An optical encoder needs its lamp and lens held so that they send a parallel beam through a turning glass disc.

Heights count from the underside of the encoder's aluminium base, which is 4 mm thick. The base has an 8 mm hole at radius 14.5 mm for the beam, and a 4.5 mm hole at radius 22.3 mm on the same line, through which the lamp's two 0.8 mm insulated wires go up to a board. The disc's underside is at 7.5 mm. Below the base there is ample depth, but a hub takes up the space inside radius 10 mm and a wall that outside 25.4 mm.

The lens is 6 mm across with a 1.5 mm edge, bulges 1 mm toward the disc, and has its focus 8.4 mm behind its flat back. The lamp's can is 4.7 mm across, with a rim 5.4 mm by 0.3 mm at its foot; its chip sits 1.4 mm above the foot. Expect 100 °C. One an encoder, 20,000 a year.

The distance from chip to lens decides how parallel the beam is, so one moulding holds both. PBT with 30% glass stands 100 °C.

The body is a tube just under 8 mm that fits the base's beam hole. At its top a ledge at 2.4 mm carries the lens, whose crown then stays 2.6 mm below the disc. The lamp enters a 4.8 mm bore from below until its rim meets the tube's end at −7.1 mm. The chip is then at −6 mm, 8.4 mm behind the lens and in its focus.

A flat arm, 1.2 mm thick, stops against the underside of the base and sets the height. It also carries a bush through the 4.5 mm hole. The bush has a 2.4 mm bore for both wires and stands 0.5 mm above the base, which keeps them off the metal edge. The arm ends at radius 25 mm, just clear of the wall. Holder, lamp and lens are bonded.

The part in build123d (millimetres):

```python
"""Lamp holder.

The origin lies on the beam's axis, at radius 14.5, level with the underside of the base.
z points up to the disc, and x outward to the wire hole.
"""

from build123d import *

BOTTOM = (Align.CENTER, Align.CENTER, Align.MIN)
BASE_T = 4
ENCODER_PCD = 44.6
WIRE_HOLE = 4.5
BUSH_BORE = 2.4
TRACK_R = 14.5
LENS_D = 6
LENS_EDGE = 1.5
LENS_BACK = 8.4
LENS_AT = 2.4
LAMP_RIM_T = 0.3
LAMP_CHIP = 1.4
LAMP_AT = LENS_AT - LENS_BACK - LAMP_CHIP
LAMP_HOLDER_D, LAMP_ARM_T, LAMP_BORE = 8, 1.2, 4.8


def outline(corners, plane=Plane.XY):
    """A sketch through corners (x, y) or (x, y, radius)."""
    with BuildSketch(plane) as sketch:
        Polygon(*[c[:2] for c in corners], align=None)
        for x, y, radius in (c for c in corners if len(c) > 2):
            fillet(sketch.vertices().sort_by_distance((x, y, 0))[0], radius)
    return sketch.sketch


def half_section(corners):
    """A sketch through corners (r, z), to be revolved about z."""
    return outline(corners, Plane.XZ)


BUSH_AT, LAMP_SEAT = ENCODER_PCD / 2 - TRACK_R, LAMP_AT + LAMP_RIM_T

r, bore, seat, bush, top = LAMP_HOLDER_D / 2 - 0.05, LAMP_BORE / 2, LENS_D / 2 + 0.05, WIRE_HOLE / 2 - 0.12, LENS_AT + LENS_EDGE
with BuildPart() as holder:
    revolve(half_section([(bore, LAMP_SEAT), (r - 0.15, LAMP_SEAT), (r, -LAMP_ARM_T), (r - 0.05, top - 0.3), (r - 0.25, top),
                          (seat + 0.05, top), (seat, LENS_AT), (bore + 0.2, LENS_AT)]), Axis.Z)
    with BuildSketch(), Locations((BUSH_AT, 0)):
        Circle(bush + 0.6)
        Rectangle(BUSH_AT - r + 0.9, 3, align=(Align.MAX, Align.CENTER))
    extrude(amount=-LAMP_ARM_T)
    with Locations((BUSH_AT, 0)):
        Cone(bush, bush - 0.07, BASE_T + 0.5, align=BOTTOM)
    with Locations((BUSH_AT, 0, -LAMP_ARM_T)):
        Cone(BUSH_BORE / 2 + 0.08, BUSH_BORE / 2, LAMP_ARM_T + BASE_T + 0.5, align=BOTTOM, mode=Mode.SUBTRACT)

result = holder.part
```
